We need 300 a year of the fixed guide that leads a swivelling arm into its downward position. Datum: swivel axis x = y = 0, base face z = 0; angles from +y towards −x.

A 22 mm roller (z 7.8 to 17.8, up to 250 N) follows x = 0 from y = 38 to 73, then a 30 mm bend onto a 109 mm radius about the axis. There a mirrored guide takes over: its tongue fills z 0 to 12.5 from 38.5°, full height from 59.5°. Each guide turns ±5° about the axis.

Base: M8 threads at radius 132.5 (4°, 17°) and 87.5 (−17°); 10 mm pins, 4 mm proud, at 132.5 (11.5°) and 49 (−38°). An M8 × 50 setting screw enters along −x at y = 118, z = 11, its head seat at x = 46.5. A bracket bolts against x = 44.5: M6 at y = 39 and 63, 5 mm dowel at y = 51, all z = 11. Clear a 38 mm boss on the axis and a 22 mm hub at (−37, 37).

A roller running here for years needs a hard wall, so I mill the plate from 16MnCr5 and case-harden it. The end position depends on the straight, which is ground to 22.05 mm. Bend and arc stay as hardened at 22.4 mm, because the play there takes up warp.

The plate is 22 mm thick. Its tongue keeps z 13 to 22, above the other guide's, so each carries at least 4.7 mm of the roller. It ends at 49°, which overlaps by 10.5° and still by 0.5° with both guides turned apart. Over the last 2° each flank falls away 0.3 mm, so the roller meets a ramp, not a step.

Arc slots, sunk for the M8 heads, allow the 5° each way. Grooves 10.1 mm wide in the back run on the pins and keep the plate centred. The setting screw has 16 mm of thread, then a pocket for its tip. Two more pockets, 18 mm deep, take out weight from behind.

CAD program (FreeCAD, mm):

```python
"""Upper cam."""

import FreeCAD as App
import Part
from FreeCAD import Vector
from math import asin, cos, degrees, radians, sin, sqrt, tan

SMALL_BREAK = 0.3
ROOT_R = 0.5  # inside corners of the hardened plates
CAM_T, CAM_R, CAM_SHOULDER, CAM_BREAK = 22, 143, 18, 0.6
WING_U, WING_LOW, WING_HIGH, WING_ROOT, WING_FILLET = 44.5, 27.5, 88.5, 98.5, 10
TRACK_R, TRACK_BEND, TRACK_END, TRACK_W = 109, 30, 37, 22.4
STRAIGHT_W, STRAIGHT_RAMP = 22.05, 6  # the straights are ground to the roller
TIP_EASE, TIP_EASE_ANGLE = 0.3, 2  # each finger's flank falls away toward its tip, so that the roller meets a ramp
STRAIGHT_TOP = sqrt((TRACK_R - TRACK_BEND) ** 2 - TRACK_BEND**2)
BLEND = degrees(asin(TRACK_BEND / (TRACK_R - TRACK_BEND)))  # where the bend runs into the arc
ISLAND, WINDOW_R, WINDOW_AT = 17, 17, 58
LONG_SLOT_R, SHORT_SLOT_R, SLOT_W, RECESS_W = 132.5, 87.5, 8.4, 14
LONG_RECESS, SHORT_RECESS = 8, 10
SHORT_SLOT = (-22, -12)
UPPER_CAM = dict(root=26.5, tip=49, relief=(13, 0), slot=(-3, 22.5))
GUIDES = [(49, -38), (LONG_SLOT_R, 11.5)]  # radius and angle
GUIDE_W = 10.1
GUIDE_DEPTH = 4.5
CAM_SETTING = 5
CAM_POCKETS = [((20.5, 55), (20.5, 68), 11), ((-28, 79), (-23, 72), 13)]  # in the back: ends and width
CAM_POCKET_DEPTH = 18
ANGLE_V = 118
ANGLE_W = 11
ANGLE_THREAD, ANGLE_ROOM_L, ANGLE_ROOM_W = 16, 18, 10  # the thread runs out into a pocket in the back, which takes the screw's tip at every setting
BRACKET_SCREWS = (39, 63)
BRACKET_DOWEL = 51
BRACKET_THREAD = 11
DOWEL_PRESS_D = 4.98
DOWEL_DEPTH = 9
PITCH = {3: 0.5, 4: 0.7, 5: 0.8, 6: 1, 8: 1.25, 10: 1, 12: 1.75}  # M10 is fine
RUN_OUT = 2.5  # pitches of tap drill under a blind thread


def polar(r, angle):
    """A point at an angle from +y toward -x."""
    return Vector(-r * sin(radians(angle)), r * cos(radians(angle)), 0)


def arc(centre, r, start, end):
    """An arc between two angles from +y toward -x."""
    return Part.Arc(*[centre + polar(r, a) for a in (start, (start + end) / 2, end)]).toShape()


def lines(*points):
    """The edges of an open polyline, from (x, y) points."""
    points = [Vector(p[0], p[1], 0) for p in points]
    return [Part.LineSegment(a, b).toShape() for a, b in zip(points, points[1:])]


def drilled(d, depth, at, into):
    """A hole that ends in the drill's point."""
    point = Part.makeCone(d / 2, 0, d / 2 * tan(radians(20)), at + into * depth, into)
    return Part.makeCylinder(d / 2, depth, at, into).fuse(point)


def tapped(d, depth, at, into):
    """A thread, with the tap drill's run-out."""
    core, end = d - PITCH[d], depth + RUN_OUT * PITCH[d]
    return drilled(core, end, at, into).fuse(Part.makeCylinder(d / 2, depth, at, into))


def rim(shape, z):
    """The edges that lie flat at height z."""
    return [e for e in shape.Edges if abs(e.BoundBox.ZMin - z) < 0.01 and abs(e.BoundBox.ZMax - z) < 0.01]


def hollow(face, floor, top):
    """A pocket that rises from its floor to top, with a radius round the floor."""
    pocket = face.translated(Vector(0, 0, floor)).extrude(Vector(0, 0, top - floor))
    return pocket.makeFillet(ROOT_R, rim(pocket, floor))


def arc_slot(r, angles, width):
    a, b = angles
    half = width / 2
    return Part.Face(Part.Wire([
        arc(Vector(), r + half, a, b),
        arc(polar(r, b), half, b, b + 180),
        arc(Vector(), r - half, b, a),
        arc(polar(r, a), half, a - 180, a),
    ]))


def straight_slot(a, b, width):
    """A slot between the centres of its two round ends."""
    a, b = Vector(a[0], a[1], 0), Vector(b[0], b[1], 0)
    along = (b - a) * (width / 2 / (b - a).Length)
    across = Vector(-along.y, along.x, 0)
    return Part.Face(Part.Wire([
        Part.LineSegment(a + across, b + across).toShape(),
        Part.Arc(b + across, b + along, b - across).toShape(),
        Part.LineSegment(b - across, a - across).toShape(),
        Part.Arc(a - across, a - along, a + across).toShape(),
    ]))


def cam_blank(tip):
    """One straight, one bend and the arc as far as the fingers' tip."""
    half, flank = TRACK_W / 2, STRAIGHT_W / 2
    window = degrees(asin((ISLAND + WINDOW_R) / WINDOW_AT))
    window_v, inner = polar(WINDOW_AT, window).y, WINDOW_AT + WINDOW_R
    neck = (sqrt(ISLAND**2 - (TRACK_END - WING_LOW) ** 2), WING_LOW)
    track = []
    for side, ground, ease in ((-half, -flank, -TIP_EASE), (half, flank, TIP_EASE)):
        track.append([
            *lines(polar(TRACK_R + side + ease, tip), polar(TRACK_R + side, tip - TIP_EASE_ANGLE)),
            arc(Vector(), TRACK_R + side, tip - TIP_EASE_ANGLE, BLEND),
            arc(polar(TRACK_R - TRACK_BEND, BLEND), TRACK_BEND + side, BLEND, -90),
            *lines((side, STRAIGHT_TOP), (ground, STRAIGHT_TOP - STRAIGHT_RAMP), (ground, TRACK_END)),
        ])
    outline = Part.Wire([
        *lines((0, CAM_R), (CAM_SHOULDER, CAM_R), (CAM_SHOULDER, WING_ROOT), (WING_U, WING_HIGH), (WING_U, WING_LOW), neck),
        Part.Arc(Vector(neck[0], neck[1], 0), Vector(0, TRACK_END - ISLAND, 0), Vector(-ISLAND, TRACK_END, 0)).toShape(),
        *lines((-ISLAND, TRACK_END), (-ISLAND, window_v)),
        arc(polar(WINDOW_AT, window), WINDOW_R, -90, window),
        arc(Vector(), inner, window, tip),
        *lines(polar(inner, tip), polar(TRACK_R - half - TIP_EASE, tip)),
        *track[0],
        arc(Vector(0, TRACK_END, 0), flank, 90, 270),
        *reversed(track[1]),
        *lines(polar(TRACK_R + half + TIP_EASE, tip), polar(CAM_R, tip)),
        arc(Vector(), CAM_R, tip, 0),
    ])
    blank = Part.Face(outline).extrude(Vector(0, 0, CAM_T))
    corners = [Vector(x, y, CAM_T / 2) for x, y in ((CAM_SHOULDER, WING_ROOT), neck)]
    return blank.makeFillet(WING_FILLET, [e for e in blank.Edges if any((e.CenterOfMass - c).Length < 0.01 for c in corners)])


def cam_relief(cam):
    """The wedge in which half the thickness gives way to the other plate's fingers."""
    points = [
        polar(WINDOW_AT, cam["root"] + 5),
        polar(WINDOW_AT + 12, cam["root"]),
        polar(CAM_R + 20, cam["root"]),
        polar(CAM_R + 20, cam["tip"] + 5),
        polar(WINDOW_AT, cam["tip"] + 5),
    ]
    return Part.Face(Part.makePolygon(points + points[:1]))


def cam_pockets():
    slots = [straight_slot(a, b, width) for a, b, width in CAM_POCKETS]
    room = CAM_SHOULDER - ANGLE_THREAD - ANGLE_ROOM_L / 2
    reach = (ANGLE_ROOM_L - ANGLE_ROOM_W) / 2
    slots.append(straight_slot((room - reach, ANGLE_V), (room + reach, ANGLE_V), ANGLE_ROOM_W))
    return slots


def guide_grooves():
    return [arc_slot(r, (angle - CAM_SETTING, angle + CAM_SETTING), GUIDE_W) for r, angle in GUIDES]


cam = UPPER_CAM

plate = cam_blank(cam["tip"])
plate = plate.makeChamfer(CAM_BREAK, rim(plate, CAM_T))
plate = plate.cut(hollow(cam_relief(cam), *cam["relief"]))
for r, angles, recess in ((LONG_SLOT_R, cam["slot"], LONG_RECESS), (SHORT_SLOT_R, SHORT_SLOT, SHORT_RECESS)):
    plate = plate.cut(arc_slot(r, angles, SLOT_W).extrude(Vector(0, 0, CAM_T)))
    plate = plate.cut(hollow(arc_slot(r, angles, RECESS_W), CAM_T - recess, CAM_T))
top = max(plate.Faces, key=lambda f: f.CenterOfMass.z)
plate = plate.makeChamfer(SMALL_BREAK, [e for wire in top.Wires if not wire.isSame(top.OuterWire) for e in wire.Edges])
for slot in cam_pockets():
    plate = plate.cut(hollow(slot, CAM_POCKET_DEPTH, 0))
for groove in guide_grooves():
    plate = plate.cut(hollow(groove, GUIDE_DEPTH, 0))

into = Vector(-1, 0, 0)
plate = plate.cut(Part.makeCylinder(8 / 2, ANGLE_THREAD + ANGLE_ROOM_W / 2, Vector(CAM_SHOULDER, ANGLE_V, ANGLE_W), into))
for v in BRACKET_SCREWS:
    plate = plate.cut(tapped(6, BRACKET_THREAD, Vector(WING_U, v, CAM_T / 2), into))
plate = plate.cut(drilled(DOWEL_PRESS_D, DOWEL_DEPTH, Vector(WING_U, BRACKET_DOWEL, CAM_T / 2), into))

result = plate.removeSplitter()
Part.show(result)
```
